- Palm side of a robot's mitten hand: a watertight housing that dishes are gripped against.
- Datum: palm face, leaning 12° to the wrist's axis and lying 10 above it at the wrist's face; positions are along the palm from there, and across it.
- Eight rubber pads of 15 mm: (88, ±22), (112, ±28), (144, ±24), (119, 0), (176, 0).
- Window pane 34 x 24 x 2 at 148.
- Circuit board 6 above the face, screws at (100, ±12) and (129, ±16).
- Metal frame: M2.5 threads at (72, ±32.5).
- Back shell: meets this one 5 above the palm's face, and at the neck level with the wrist's axis; screws at (92, ±38) and (167, ±20), and two beside the neck, 6.1 from the wrist's face and ±26.3 across, with a sponge gasket squeezed to 0.7 between the shells.
- Wrist neck of 42.9 with an O-ring, gripped half by each shell.
- The thumb's 33.6 spool turns 40 from the wrist's face and 28 below its axis, and shows through the shell with a glued lip seal.
- Grip 35 N at 128; rinse water at 60 °C; knocks.
- 2 a year.

This shell combines a curved skin, inner posts and an undercut wall round the spool. Powder printing makes them in one piece without a mould. PA12 bears the hot water and knocks, and holds tapping screws.

The skin is 2 mm, thinning to 1.1 over the seal's foot and to 0.7 under the holes for the board's screws. Pads sit in 15.3 mm holes. The pane lies flush in a recess 2 deep on a 1.5 mm rim, with the skin thickened behind it, so it has a ledge to be glued to. Posts that end 6 above the palm's face carry the board. The outer screws pass through posts to the seam, with seats for sealing washers. The two frame screws have seats too, 6.4 wide and 1 deep: on a plain face, washer and button head would stand 1.9 out of the palm, 0.4 past the pads, and a flat dish would meet steel first. Sunk, they stand 0.9 out, 0.6 short of the pads' faces. That leaves 2 mm under the washer, and a 10 mm boss behind keeps 2 mm round the seat's corner as well.

Round the spool an inner wall follows the drum and holds a seat for the seal's foot, with 1 mm of rim at each end. At the wrist the shell forms half a collar. Two ears beside it take screws that close it on the O-ring like a split clamp. Shallow grooves suggest seams, for looks only.

The part in CadQuery (millimetres):

```python
"""Palm shell, in the wrist's axes: x runs along its axis from its face, and z toward the back of the hand. PALM leads from there to the palm's face."""

import math
import cadquery as cq

CLEAR = {2: 2.4, 2.5: 2.9, 3: 3.4, 4: 4.5, 5: 5.5, 6: 6.6, 8: 9}  # ISO 273
MINI_LENGTH = 22
TENSION = 2
PALM_TILT, PALM_Z, PARTING, SKIN = 12, 10, 5, 2
HAND_ROWS = [(5, 22, 12, 9), (9, 30, 12, 15), (18, 37, 12, 23), (34, 42, 12, 31), (60, 45, 12, 37), (100, 46, 12, 38), (135, 44, 12, 31),
             (160, 38, 12, 23), (176, 29, 12, 17), (187, 17, 11, 10), (191, 6, 5, 4)]
WIDEST = 9
COLLAR_D, HINGE, BARREL_R, BARREL_HALF, ROOT_HALF = 48, (40, -28), 20, 48.5, 46.5
SEAM_LINE, END_CAP_D, DIMPLE, PALM_PLATE_R = (0.6, 0.3), 22, (2, 0.5), (15, 13)  # width and depth of drawn seams; the barrel's end caps; pin marks; bends of the seam across the palm
SEAM_GAP = 0.7
COLLAR_PLAY = 0.3
COLLAR_SCREWS, COLLAR_WALL = [(6.1, -26.3), (6.1, 26.3)], 9.6  # shut the collar like a split clamp; they stand in the shells' thick rear wall, which ends there
COLLAR_EAR, COLLAR_LAND = (6, -3.5), 4.6  # their ears: diameter, from the head's seat; the lands that meet there
WASHERS = {2: (5, 2.2, 0.3), 2.5: (6, 2.7, 0.5), 3: (7, 3.2, 0.5)}  # nylon sealing washers
SADDLE_R, SADDLE_ARC, SPOOL_ARC, SPOOL_SHOWS = (17.3, 19.6), (-167, 19), (-148, 1), (-24.5, 3.5)  # the palm shell's wall round the spool, and its opening: angles from +x, and along the hinge
SPOOL_SEAL = (2.4, 4, 17.6, 18.5)  # foot of the seal round that opening: from and to its distance from the edge, from and to radius
SEAT_RIM = 1  # the wall at each end of that foot's seat
PADS = [(88, -22), (88, 22), (112, -28), (112, 28), (144, -24), (144, 24), (119, 0), (176, 0)]  # on the palm; the last four carry touch chips
PAD_D = 15
WINDOW = (34, 24)
WINDOW_X = 148
PALM_BOARD_Z = 6
BOARD_POSTS = [(100, -12), (100, 12), (129, -16), (129, 16)]
SHELL_SCREWS = [(92, -38), (92, 38), (167, -20), (167, 20)]
PALM_SCREW_X = 72
FRAME_HALF = 30
NECK_D = 42.9
NECK_LENGTH = 6.3
FRAME_D = 40
DRIVE_T = 5

PALM = cq.Plane(cq.Location((0, 0, PALM_Z), (0, 1, 0), PALM_TILT))  # the palm's face is z = 0 here
SPOOL_FROM, SPOOL_TO, PLATE_Y = 1 - FRAME_HALF, FRAME_HALF - MINI_LENGTH, FRAME_HALF + DRIVE_T / 2
PALM_SCREWS = [(PALM_SCREW_X, -PLATE_Y), (PALM_SCREW_X, PLATE_Y)]


def polar(r, angle, centre=(0, 0)):
    return centre[0] + r * math.cos(math.radians(angle)), centre[1] + r * math.sin(math.radians(angle))


def outline(plane, circles, grow=0):
    """Draws a string counterclockwise round circles (x, y, r); a negative r is a hollow corner."""
    circles = [(cq.Vector(x, y), r + grow) for x, y, r in circles]
    runs = []
    for (a, ra), (b, rb) in zip(circles, circles[1:] + circles[:1]):
        way = b - a
        out = cq.Vector(*polar(1, math.degrees(math.atan2(way.y, way.x) - math.acos((ra - rb) / way.Length))))
        runs.append((a + out * ra, b + out * rb))
    plane = plane.moveTo(runs[0][0].x, runs[0][0].y)
    for (_, q), (r, _) in zip(runs, runs[1:] + runs[:1]):
        plane = plane.lineTo(q.x, q.y).tangentArcPoint((r.x, r.y), relative=False)
    return plane.close()


def sector(r0, r1, start, end, z0, z1):
    """A piece of a tube about the hinge, between two angles; z runs along the hinge, toward the thumb's drive."""
    middle = (start + end) / 2
    return (
        cq.Workplane("XZ", origin=(HINGE[0], -z0, HINGE[1]))
        .moveTo(*polar(r0, start))
        .lineTo(*polar(r1, start))
        .threePointArc(polar(r1, middle), polar(r1, end))
        .lineTo(*polar(r0, end))
        .threePointArc(polar(r0, middle), polar(r0, start))
        .close()
        .extrude(z1 - z0)
    )


def discs(d, z0, z1, points, plane=PALM):
    return cq.Workplane(plane).workplane(offset=z0).pushPoints(points).circle(d / 2).extrude(z1 - z0)


def section(x, y0, y1, z0, z1, n, mid):
    """The outline across x: y0 to y1 wide at height mid, z0 to z1 high; n (above, below) is 2 for an ellipse and more for a fuller one."""
    y, half, edges = (y0 + y1) / 2, (y1 - y0) / 2, []
    for high, power in zip((z1 - mid, z0 - mid), n):
        turns = [k * math.pi / 400 for k in range(401)]
        rise = [abs(math.sin(t)) ** (2 / power) if 0 < k < 400 else 0 for k, t in enumerate(turns)]
        fine = [cq.Vector(x, y + half * math.copysign(abs(math.cos(t)) ** (2 / power), math.cos(t)), mid + high * r) for t, r in zip(turns, rise)]
        run = [0]
        for a, b in zip(fine, fine[1:]):
            run.append(run[-1] + (b - a).Length)
        points = [fine[0]]
        for k in range(1, 12):
            s = run[-1] * k / 12
            i = sum(r <= s for r in run) - 1
            points.append(fine[i] + (fine[i + 1] - fine[i]) * ((s - run[i]) / (run[i + 1] - run[i])))
        points.append(fine[-1])
        ways = [cq.Vector(0, 0, way * high).normalized() * (run[-1] / 12) for way in (1, -1)]
        edges.append(cq.Edge.makeSpline(points, tangents=ways, parameters=[float(k) for k in range(13)], scale=False))
    return cq.Wire.assembleEdges(edges)


def flowing(rows, count=26):
    """Rows of numbers at even steps, on curves that pass through the given ones and never overshoot them."""
    steps = [math.hypot(b[0] - a[0], max(abs(v - u) for u, v in zip(a[1:], b[1:]))) for a, b in zip(rows, rows[1:])]
    rates = [[(v - u) / h for u, v in zip(a, b)] for a, b, h in zip(rows, rows[1:], steps)]
    slopes = [rates[0], *([2 * p * q / (p + q) if p * q > 0 else 0 for p, q in zip(a, b)] for a, b in zip(rates, rates[1:])), rates[-1]]
    out = []
    for i in range(count):
        s, k = i * sum(steps) / (count - 1), 0
        while k < len(steps) - 1 and s > steps[k]:
            s, k = s - steps[k], k + 1
        t, h = s / steps[k], steps[k]
        out.append([(1 + 2 * t) * (1 - t) ** 2 * a + t * (1 - t) ** 2 * h * p + t * t * (3 - 2 * t) * b + t * t * (t - 1) * h * q
                    for a, b, p, q in zip(rows[k], rows[k + 1], slopes[k], slopes[k + 1])])
    return out


def inset(rows, wall):
    """Rows (x, half width, below, above) of the room inside a wall of that thickness."""
    if not wall:
        return rows
    rows = flowing(rows, 200)
    first, last = rows[0][0] + wall, rows[-1][0] - wall
    inner = [(b[0], *(b[i] - wall * math.hypot(1, (c[i] - a[i]) / (c[0] - a[0])) for i in (1, 2, 3))) for a, b, c in zip(rows, rows[1:], rows[2:])]
    return [r for r in inner if first <= r[0] <= last and min(r[1:]) > 1.2]


def hand_skin(wall):
    slope = math.tan(math.radians(PALM_TILT))
    rows = [(x, half, below, above, PALM_Z + WIDEST - slope * x) for x, half, below, above in flowing(inset(HAND_ROWS, wall))]
    return cq.Solid.makeLoft([section(x, -half, half, mid - below, mid + above, (2.5, 3.5), mid) for x, half, below, above, mid in rows])


def hand_form(wall):
    """The mitten, flat on the palm, with the block at its root and the thumb's barrel."""
    root = (
        outline(cq.Workplane("XZ", origin=(0, ROOT_HALF - wall, 0)), [(16, -14, 12), (*HINGE, BARREL_R - 1), (46, -1, 13), (18, -1, 14)], -wall)
        .extrude(2 * (ROOT_HALF - wall))
        .faces("|Y").edges().fillet(6 - wall)
    )
    barrel = (
        cq.Workplane("XZ", origin=(HINGE[0], BARREL_HALF - wall, HINGE[1]))
        .circle(BARREL_R - wall)
        .extrude(2 * (BARREL_HALF - wall))
        .edges("%CIRCLE").fillet(8 - wall)
    )
    above_palm = cq.Workplane(PALM).workplane(offset=wall).box(500, 200, 200, centered=(True, True, False))
    return cq.Workplane(obj=hand_skin(wall)).intersect(above_palm).union(root).union(barrel)


def hand_shell():
    room = hand_form(SKIN).cut(cq.Workplane("XY").box(COLLAR_WALL, 120, 80, centered=(False, True, True)))
    collar = cq.Workplane("YZ", origin=(0.5, 0, 0)).circle(COLLAR_D / 2).extrude(13.5).faces("<X").edges().chamfer(1.5)
    return (
        hand_form(0)
        .union(collar)
        .cut(room)
        .cut(cq.Workplane("YZ").circle((NECK_D + COLLAR_PLAY) / 2).extrude(NECK_LENGTH + 0.5))  # the collar closes on the O-ring, and bears on the frame's neck under the grip
        .cut(cq.Workplane("YZ").circle((FRAME_D + 0.6) / 2).extrude(20))
    )


def collar_ears():
    """Their lands meet outside the seam's gasket, so that the screws squeeze O-ring and sponge by a set amount."""
    d, low = COLLAR_EAR
    x = COLLAR_SCREWS[0][0] + 0.5
    return (
        discs(d, low, -SEAM_GAP / 2, COLLAR_SCREWS, "XY")
        .union(discs(COLLAR_LAND, -1, 0, COLLAR_SCREWS, "XY"))
        .cut(cq.Workplane("XY", origin=(x, 0, 0)).box(COLLAR_WALL - x, 120, SEAM_GAP, centered=(False, True, True)))
    )


def parting(gap):
    """All that lies above the seam between the shells: along the palm, then level to the collar."""
    knee = (PALM_Z + PARTING / math.cos(math.radians(PALM_TILT))) / math.tan(math.radians(PALM_TILT))
    return (
        cq.Workplane("XZ", origin=(0, 60, 0))
        .polyline([(-5, gap), (knee, gap), polar(150, -PALM_TILT, (knee, gap)), (220, 80), (-5, 80)])
        .close()
        .extrude(120)
    )


def window(grow, z0, z1):
    return (
        cq.Workplane(PALM)
        .workplane(offset=z0)
        .pushPoints([(WINDOW_X, 0)])
        .slot2D(WINDOW[0] + 2 * grow, WINDOW[1] + 2 * grow)
        .extrude(z1 - z0)
    )


def saddle_patch(r0, r1, grow):
    """A piece of a tube about the hinge: as large as the opening for the spool, and so much more all round."""
    more = math.degrees(grow / SADDLE_R[0])
    return sector(r0, r1, SPOOL_ARC[0] - more, SPOOL_ARC[1] + more, SPOOL_SHOWS[0] - grow, SPOOL_SHOWS[1] + grow)


def palm_plate(plane, grow):
    """The finger's end of the palm, with the pads that carry touch chips."""
    (x, y), (round_r, hollow_r) = PADS[3], PALM_PLATE_R
    return outline(plane, [(*PADS[6], round_r), (x, -y, -hollow_r), (x + 20, -60, 1), (210, -60, 1), (210, 60, 1), (x + 20, 60, 1), (x, y, -hollow_r)], grow)


(inner, outer), (wide, deep), seat_reach = SADDLE_R, SEAM_LINE, SPOOL_SEAL[1] + 0.1
span = SPOOL_SHOWS[0] - seat_reach - SEAT_RIM, SPOOL_SHOWS[1] + seat_reach + SEAT_RIM

shell = (
    hand_shell()
    .cut(parting(-SEAM_GAP / 2))
    .union(sector(inner, outer - 0.1, *SADDLE_ARC, *span))
    .cut(sector(outer, BARREL_R + 1, SPOOL_ARC[0], SPOOL_ARC[1] + 14, SPOOL_FROM, SPOOL_TO))
    .cut(
        cq.Workplane("XY", origin=(HINGE[0], -span[1], HINGE[1]))
        .box(BARREL_R - 1 - SKIN, span[1] - span[0], 10, centered=False)
    )  # lets the shell on over the spool
    .cut(saddle_patch(inner - 1, BARREL_R + 2, 0))  # the thumb's spool shows here
    .cut(saddle_patch(inner - 1, SPOOL_SEAL[3], seat_reach))  # seat of its seal
)

for way in (1, -1):
    end = cq.Plane(origin=(HINGE[0], way * BARREL_HALF, HINGE[1]), xDir=(1, 0, 0), normal=(0, -way, 0))
    shell = (
        shell
        .cut(cq.Workplane(end).circle((END_CAP_D + wide) / 2).circle((END_CAP_D - wide) / 2).extrude(deep))
        .cut(cq.Workplane(end).circle(DIMPLE[0] / 2).extrude(DIMPLE[1]))
    )

palm_seam = palm_plate(palm_plate(cq.Workplane(PALM).workplane(offset=-1), wide / 2), -wide / 2).extrude(1 + deep)
driver_slots = (
    cq.Workplane("XY", origin=(0, 0, -30))
    .pushPoints([(x - 2, y) for x, y in COLLAR_SCREWS])
    .slot2D(COLLAR_LAND + 2 * TENSION, COLLAR_LAND)
    .extrude(COLLAR_EAR[1] + 30)
)
shell = (
    shell
    .cut(palm_seam)
    .union(collar_ears())
    .cut(discs(2.5, COLLAR_EAR[1], 0, COLLAR_SCREWS, "XY"))
    .cut(driver_slots)  # for the head and its driver
    .union(discs(6, 1, PALM_BOARD_Z, BOARD_POSTS))
    .union(discs(8, 1, PARTING, SHELL_SCREWS))
    .union(discs(10, 1, 3, PALM_SCREWS))  # keeps the skin's thickness round the washers' seats
    .union(window(1.6, 1, SKIN + 1))
    .cut(discs(1.8, 0.7, PALM_BOARD_Z, BOARD_POSTS))
    .cut(discs(2.5, -5, PARTING, SHELL_SCREWS))
    .cut(discs(WASHERS[2][0] + 0.4, -5, 2 + WASHERS[2][2], SHELL_SCREWS))
    .cut(discs(CLEAR[2.5], 0, 3, PALM_SCREWS))
    .cut(discs(WASHERS[2.5][0] + 0.4, 0, 1, PALM_SCREWS))  # sinks washer and head, so that a dish meets the pads first
    .cut(discs(PAD_D + 0.3, 0, SKIN, PADS))
    .cut(window(0.1, 0, SKIN))
    .cut(window(-1.5, 0, SKIN + 1))
)

result = shell
```
